Last gear of a small motor, fixed to its output shaft. Heights are from the motor's mounting face, z = 0.

- Shaft, from above: two flats, 5.6 across the round and 4.2 across the flats, from z = 16 to 12; then a 3.6 round stub to z = 4.4, with a 1.4 hole in its end for a 1.7 screw with a 3.2 head. These are the sizes at the top of each stretch. Both narrow downward at 0.6° a side: to 5.52 and 4.12 at z = 12, and to 3.44 at z = 4.4.
- A 9 mm ring magnet rests on this part at z = 16.
- Driven by a 9-tooth acetal pinion, module 0.5, 20°, shift +0.35, 11.75 mm away, z = 10.4 to 15.4. The stage ratio is 38:9.
- Below that pinion, a wheel at z = 7.9 to 10.4 comes within 3.17 mm of the shaft's axis.
- The part also carries the shaft's inner end in a fixed bore, 5.8 at z = 7 and 5.72 at z = 3.2. The floor is at z = 1.2.
- 0.18 N m stalled, 185 rpm, dry.
- 200,000 a year.

Gear and inner journal are one moulding, so the teeth run true to the bearing. I choose PA6 against the acetal pinion, so that unlike plastics rub.

The 38 teeth are 4.4 mm wide. Below them a 5.7 mm sleeve runs down to z = 3.2. It passes the neighbouring wheel with about 0.3 mm to spare and turns in its bore with 0.19 mm play.

The bore repeats the shaft's flats with 0.06 mm clearance, and they carry the torque: about 20 MPa at their edges when stalled. The screw only holds the part on, through a 1.9 hole in the sleeve's 1.2 mm end wall.

Recesses in both faces leave a 1.6 mm web beside a 1.5 mm rim, for even shrinkage. An 8 mm boss carries the magnet. Two wells 0.12 deep in that face keep the gate scars from tilting it.

CAD program (CadQuery, mm):

```python
"""Output gear. Keyed on the output shaft's flats. Its sleeve runs in the base, and is screwed to the shaft's end."""

import math
import cadquery as cq

M = 8                      # sets the length of the screw hole's cutter; the teeth's module is MODULE
DRAFT = 0.6
SIDES = (-1, 1)            # lower and upper face, or either side of the axis


def turned(points):
    """A solid of revolution about Z from (radius, z) corners."""
    return cq.Workplane("XZ").polyline(points).close().revolve(360, (0, 0), (0, 1))


def cone(d, start, end, draft=DRAFT):
    """A drafted round along Z, d across at start and narrower toward end."""
    r = d / 2 - abs(end - start) * math.tan(math.radians(draft))
    return turned([(0, start), (d / 2, start), (r, end), (0, end)])


SMALL_CLEAR = 1.9
MODULE, PRESSURE, SHIFT, BACKLASH = 0.5, 20, 0.35, 0.1
OUTPUT_T = 38
OUTPUT_Z = (11.2, 15.6)
GATE_WELL = 1
GATE_SUNK = 0.12
OUTPUT_GATES = [(0, s * 3) for s in SIDES]
MAGNET_D = 9
MAGNET_Z = 16
KEY_D, KEY_FLATS, KEY_FIT = 5.6, 4.2, 0.06
STUB = 3.6
STUB_END = 4.4
SLEEVE = 5.7
SLEEVE_END = 3.2


def flank(teeth, shift, addendum=1):
    """Half an involute tooth as (radius, angle from its middle), from root to tip."""
    pitch, angle = MODULE * teeth / 2, math.radians(PRESSURE)
    base, root, tip = pitch * math.cos(angle), pitch - MODULE * (1.25 - shift), pitch + MODULE * (addendum + shift)
    half = (MODULE * (math.pi / 2 + 2 * shift * math.tan(angle)) - BACKLASH / 2) / (2 * pitch) + math.tan(angle) - angle
    start = max(base, root + 0.05)
    radii = [start + (tip - start) * k / 3 for k in range(4)]
    points = [(r, half - math.tan(math.acos(base / r)) + math.acos(base / r)) for r in radii]
    return [(root, points[0][1] + 0.04 / root)] + points


def gear(teeth, shift, phase=0.0):
    """The outline of a spur gear; a tooth points along X, turned by phase pitches."""
    side = flank(teeth, shift, 0.9 if shift > 0 else 1)
    outline = cq.Workplane("XY")
    for k in range(teeth):
        turn = 2 * math.pi * (k + phase) / teeth
        up, down = ([(r * math.cos(turn + s * a), r * math.sin(turn + s * a)) for r, a in side] for s in SIDES)
        outline = outline.lineTo(*up[0]) if k else outline.moveTo(*up[0])
        outline = (
            outline.lineTo(*up[1])
            .threePointArc(up[3], up[4])
            .lineTo(*down[4])
            .threePointArc(down[3], down[1])
            .lineTo(*down[0])
        )
    return outline.close()


def flats(more, end):
    """The output shaft's keyed stretch, from the magnet down."""
    wide = (KEY_FLATS + more) / 2
    narrow = wide - (MAGNET_Z - end) * math.tan(math.radians(DRAFT))
    key = (
        cq.Workplane("YZ")
        .polyline([(-wide, MAGNET_Z), (-narrow, end), (narrow, end), (wide, MAGNET_Z)])
        .close()
        .extrude(KEY_D, both=True)
    )
    return cone(KEY_D + more, MAGNET_Z, end).intersect(key)


low, high = OUTPUT_Z
wheel = gear(OUTPUT_T, -SHIFT, 0.5).extrude(high - low).translate((0, 0, low))
for s, face in zip(SIDES, OUTPUT_Z):
    wheel = wheel.cut(turned([(4.4, face), (4.6, face - s * 1.4), (7, face - s * 1.4), (7.2, face)]))
wheel = wheel.union(cone(MAGNET_D - 1, high, MAGNET_Z)).union(cone(SLEEVE, low, SLEEVE_END))
wheel = wheel.cut(flats(KEY_FIT, low + 0.6)).cut(cone(STUB + KEY_FIT, low + 0.8, STUB_END))
wheel = wheel.cut(cq.Workplane("XY").circle(SMALL_CLEAR / 2).extrude(M, both=True))
wheel = wheel.cut(
    cq.Workplane("XY", origin=(0, 0, MAGNET_Z))
    .pushPoints(OUTPUT_GATES)
    .circle(GATE_WELL / 2)
    .extrude(-GATE_SUNK)
)

result = wheel
```
